- Keeps a robot's battery from lifting or shifting sideways, yet lets it slide out endways once a gate is open.
- Datum: the tray's top face, on the battery's centre line. The battery stands on it: 230 wide, 148 high, 208 long, 15 kg, in a steel case. Along the battery, this part has the stretch from 14 to 84 from the end away from the gate.
- Under the 2 mm tray is a 12 mm steel base plate that can be tapped, solid to 170 on each side of the centre line.
- A lift platform comes down to 186 above the datum.
- Load: a bounce at a floor joint; take 150 N upwards.
- The battery is changed by one person, who doesn't remove this part.
- Dry hall; 400 a year.

The battery has to slide through, so the strap is a tunnel and not a clamp. It is a hat of 2 mm DC01 steel, laser cut, bent four times and zinc plated.

Inside it measures 231 × 149 for a battery of 230 × 148. That 1 mm lets the pack move by hand and is too little for it to jump. The pack's middle lies 20 beyond the strap's edge, so a bounce tips it: its gate end can rise 1 × 208 / 84 = 2.5 mm, and the strap then holds 150 × 104 / 84 = 186 N. That is 93 N a side, on the strap's edge, 57 from the far screw and 13 beyond the one nearer the gate, which so holds 93 × 57 / 44 = 120 N. It stands 16.5 from the side; on half a foot's width that gives 120 × 16.5 / 23.3 = 85 MPa, and DC01 yields at 140 MPa. The top comes to 151, well under the lowered platform.

A stiff battery case pushes up near the hat's corners, where the sides take the force as a pull, so a thin top is enough. At 70 wide, the strap also guides the case and keeps it from skewing on its way in.

The feet reach 143 out on each side. Each has two 6.6 holes, in a pattern of 266 × 44, for M6 screws that also hold the tray to the base plate.

The part in FreeCAD (millimetres):

```python
"""Battery strap."""

import math
import FreeCAD as App
import Part
from FreeCAD import Vector

BATTERY = (230, 208, 148)
BATTERY_PLAY = 1
TRAY_T = 2
STRAP_W = 70
STRAP_SCREWS = (266, 44)
STRAP_H = BATTERY[2] + BATTERY_PLAY
PASS = {3: 3.4, 4: 4.5, 5: 5.5, 6: 6.6, 8: 9, 10: 11}
QUARTERS = [(1, -1), (-1, -1), (1, 1), (-1, 1)]


def corners_of(length, width, x=0, y=0):
    return [(x + i * length / 2, y + j * width / 2) for i, j in QUARTERS]


def raised(points, z):
    return [Vector(x, y, z) for x, y in points]


def bore(d, depth, top):
    return Part.makeCylinder(d / 2, depth, top - Vector(0, 0, depth))


def rounded_face(corners):
    """The face inside the (point, radius) corners; a radius of 0 leaves the corner sharp."""
    bends = []
    for i, (p, r) in enumerate(corners):
        if r == 0:
            bends.append((p, p, p))
            continue
        u = (corners[i - 1][0] - p).normalize()
        v = (corners[(i + 1) % len(corners)][0] - p).normalize()
        half = u.getAngle(v) / 2
        start, end = p + u * (r / math.tan(half)), p + v * (r / math.tan(half))
        middle = p + (u + v).normalize() * (r / math.sin(half) - r)
        bends.append((start, middle, end))
    edges = []
    for (p, r), (start, middle, end), following in zip(corners, bends, bends[1:] + bends[:1]):
        if r > 0:
            edges.append(Part.Arc(start, middle, end).toShape())
        edges.append(Part.LineSegment(end, following[0]).toShape())
    return Part.Face(Part.Wire(edges))


def bent_section(points, thickness, radius):
    """The section of a strip whose middle line runs through the points, bent with that inside radius."""
    points = [Vector(x, 0, z) for x, z in points]
    runs = [(b - a).normalize() for a, b in zip(points, points[1:])]
    lefts = [Vector(-d.z, 0, d.x) for d in runs]
    mitres = [(a + b) * (thickness / 2 / (1 + a.dot(b))) for a, b in zip(lefts[:1] + lefts, lefts + lefts[-1:])]
    left_turns = [a.x * b.z - a.z * b.x > 0 for a, b in zip(runs, runs[1:])]
    left_radii = [0] + [radius if left else radius + thickness for left in left_turns] + [0]
    right_radii = [0] + [radius + thickness if left else radius for left in left_turns] + [0]
    left_side = [(p + m, r) for p, m, r in zip(points, mitres, left_radii)]
    right_side = [(p - m, r) for p, m, r in zip(points, mitres, right_radii)]
    return rounded_face(left_side + right_side[::-1])


BATTERY_SIDE = (BATTERY[0] + BATTERY_PLAY + TRAY_T) / 2

side, foot, low, top = BATTERY_SIDE, STRAP_SCREWS[0] / 2 + 10, TRAY_T / 2, STRAP_H + TRAY_T / 2
section = bent_section([(-foot, low), (-side, low), (-side, top), (side, top), (side, low), (foot, low)], TRAY_T, TRAY_T)
part = section.translated(Vector(0, -STRAP_W / 2, 0)).extrude(Vector(0, STRAP_W, 0))
for point in raised(corners_of(*STRAP_SCREWS), TRAY_T):
    part = part.cut(bore(PASS[6], TRAY_T, point))

result = part
Part.show(result)
```
